- One sheet of a servo motor's stator; the stack is 84 mm long. 3,360,000 a year.
- All sizes are from the shaft axis.
- Outside: an aluminium housing bored 122 H7, which must grip the stack by itself against 25 N m at 110 C. Aluminium outgrows the stack by 0.0014 mm a kelvin on this diameter.
- Inside: an eight-pole magnet rotor, 75.4 mm across, with a gap field of about 0.9 T. At 2500 rpm the field alternates at 167 Hz.
- Winding: twelve coils, each with its two sides 45° apart and one side to a slot. A side has 46 wires of 0.9 mm, drawn in from the bore, with 0.25 mm of insulation round it.
- The stack has to be handled as one solid piece before winding.

Twelve coils with two sides each make 24 slots. At 167 Hz, 0.5 mm sheet of M400-50A keeps the iron loss moderate at a middling price, and these numbers call for a progressive die.

The teeth are parallel, 5.2 mm wide. They collect the flux of a 10.1 mm pitch, so they reach 0.9 x 10.1/5.2 = 1.75 T, about as far as this steel should go. The rim behind the slots is 8.9 mm. Each slot has about 79 mm² for 29 mm² of copper, and a round bottom that insulation can follow without a crease. Its mouth is 2.4 mm, enough for the wires to pass.

The bore is 77 mm, which leaves 0.8 mm of air. The outside is 122.2 mm, 0.2 tight in the housing, of which 0.07 remains at 110 C. Six small grooves in the rim take weld seams below the surface. They lie behind teeth, where the rim has metal to spare.

The model, in CadQuery:

```python
"""Stator lamination."""

import math
import cadquery as cq

STATOR_BORE = 122
SHEET_T = 0.5
SHRINK = 0.2
STATOR_D = STATOR_BORE + SHRINK
STATOR_ID = 77
SLOTS = 24
SLOT_PITCH = 360 / SLOTS
TOOTH_W = 5.2
SLOT_MOUTH = 2.4
SLOT_START = 39.5
SLOT_CENTRE = 48.5  # of its round bottom
SEAMS = 6  # grooves in the rim, which take the welds
SEAM_D = 3


def polar(radius, angle):
    return radius * math.cos(math.radians(angle)), radius * math.sin(math.radians(angle))


def slot_radius(inset):
    return SLOT_CENTRE * math.sin(math.radians(SLOT_PITCH / 2)) - TOOTH_W / 2 - inset


def slot_flank(start, inset):
    """Both ends of a slot's straight flank: at start, and where the round bottom begins."""
    c, s = polar(1, SLOT_PITCH / 2)
    r = slot_radius(inset)
    return (start, (start * s - TOOTH_W / 2 - inset) / c), (SLOT_CENTRE - r * s, r * c)


def slot_shape(start, inset):
    (x0, y0), (x1, y1) = slot_flank(start, inset)
    return (
        cq.Workplane("XY")
        .moveTo(x1, y1)
        .lineTo(x0, y0)
        .lineTo(x0, -y0)
        .lineTo(x1, -y1)
        .threePointArc((SLOT_CENTRE + slot_radius(inset), 0), (x1, y1))
        .close()
        .extrude(SHEET_T)
    )


slot = slot_shape(SLOT_START, 0).val()
slots = (
    cq.Workplane("XY")
    .polarArray(0, 0, 360, SLOTS)
    .eachpoint(lambda loc: slot.moved(loc))
)

sheet = (
    cq.Workplane("XY")
    .circle(STATOR_D / 2)
    .circle(STATOR_ID / 2)
    .extrude(SHEET_T)
    .cut(slots)
)
sheet = sheet.polarArray(SLOT_START - 0.5, 0, 360, SLOTS).rect(3, SLOT_MOUTH).cutThruAll()
sheet = (
    sheet.polarArray(STATOR_BORE / 2 + 0.5, 2.5 * SLOT_PITCH, 360, SEAMS)
    .circle(SEAM_D / 2)
    .cutThruAll()
)

result = sheet
```
